- Holds the pan motor of a camera head beside its worm, and sets the tension of the belt between them.
- Datum: worm axis, in the plane of the carrier's end face.
- Carrier: two M3 threads at (±6, 18), and a 3 mm dowel at (0, 18).
- Motor: 40 mm across, 100 g, centre at (-7, 42.3), on the carrier's side. Pilot 16 across, 2 high; three M3 on a 26 circle at 30, 150 and 270 deg.
- The motor must shift 0.5 mm either way along y to tension the belt.
- Belt: on the far side, its near edge 4.5 mm from the carrier's face. It pulls with about 50 N at peak.
- A light cover over the belt is held by two M2.5 screws at (-21.3, 42.3) and (7.3, 42.3).
- 1,200 a year.

Everything here lies in one plane, so the part is a flat plate cut by laser, then countersunk, reamed and tapped in a jig. It is 3 mm of 7075-T6, whose strength suits a plate that carries the motor out to one side and has M2.5 threads cut in its own thickness.

The plate leaves 1.5 mm to the belt. The screws into the carrier are therefore countersunk, since the belt runs close over them. The dowel, in a hole of 3.02 mm, keeps the plate from shifting under the belt's pull. It stands midway between the two screws, so it cannot keep the plate from turning about the dowel itself: the screws do that, by their clamping and their countersunk heads.

The pilot hole and the three motor holes are slots, each 1 mm longer than wide along y. The motor slides in them until the belt is tight, and its pilot is still guided sideways. The outline simply wraps the two screw ears, of radius 4.5, and a 37 mm circle round the motor, which also takes the cover's two threads.

The part in OpenSCAD (millimetres):

```openscad
// Pan motor plate. It also carries the belt guard. Z = 0 is the belt's side; the carrier's end face is at Z = 3.

$fn = 96;
eps = 0.01;

CLEARANCE = 3.4;  // M3
COUNTERSINK = 2.24;
PRESS = 0.02;
PLATE_SCREWS = [[-6, 18], [6, 18]];
PLATE_DOWEL_AT = [0, 18];
PLATE_DOWEL = 3;
MOTOR_PLATE_T = 3;
MOTOR_SLOT = 1;
PLATE_EAR_R = 4.5;
PAN_PILOT_D = 16;
PAN_MOTOR_CIRCLE = 26;
PAN_PLATE_D = 37;
PAN_MOTOR_AT = [-7, 42.3];
PAN_MOTOR_SCREWS = [for (a = [30:120:270]) PAN_MOTOR_CIRCLE / 2 * [cos(a), sin(a)]];
GUARD_SCREWS = [for (side = [-1, 1]) PAN_MOTOR_AT + [side * 14.3, 0]];

module drilled(points, d) {
    for (p = points)
        translate([p[0], p[1], -eps])
            cylinder(d = d, h = MOTOR_PLATE_T + 2 * eps);
}

// A 45 degree chamfer at the mouths of holes, on the belt's side.
module led_in(points, d, width) {
    for (p = points)
        translate([p[0], p[1], -eps])
            cylinder(r1 = d / 2 + width + eps, r2 = d / 2 - 0.1, h = width + 0.1 + eps);
}

module countersunk(points, size, clearance) {
    drilled(points, clearance);
    led_in(points, clearance, (COUNTERSINK * size - clearance) / 2);
}

module slot(length, d) {
    hull()
        for (side = [-1, 1])
            translate([0, side * length / 2])
                circle(d = d);
}

// Dowelled and screwed to the carrier's foot; its slots tension the belt.
module slotted_plate() {
    difference() {
        linear_extrude(MOTOR_PLATE_T)
            difference() {
                hull() {
                    for (at = PLATE_SCREWS)
                        translate(at)
                            circle(PLATE_EAR_R);
                    translate(PAN_MOTOR_AT)
                        circle(d = PAN_PLATE_D, $fn = 192);
                }
                translate(PAN_MOTOR_AT) {
                    slot(MOTOR_SLOT, PAN_PILOT_D + 0.3);
                    for (at = PAN_MOTOR_SCREWS)
                        translate(at)
                            slot(MOTOR_SLOT, CLEARANCE);
                }
            }
        countersunk(PLATE_SCREWS, 3, CLEARANCE);
        drilled([PLATE_DOWEL_AT], PLATE_DOWEL + PRESS);
    }
}

difference() {
    slotted_plate();
    drilled(GUARD_SCREWS, 2.5);
}
```
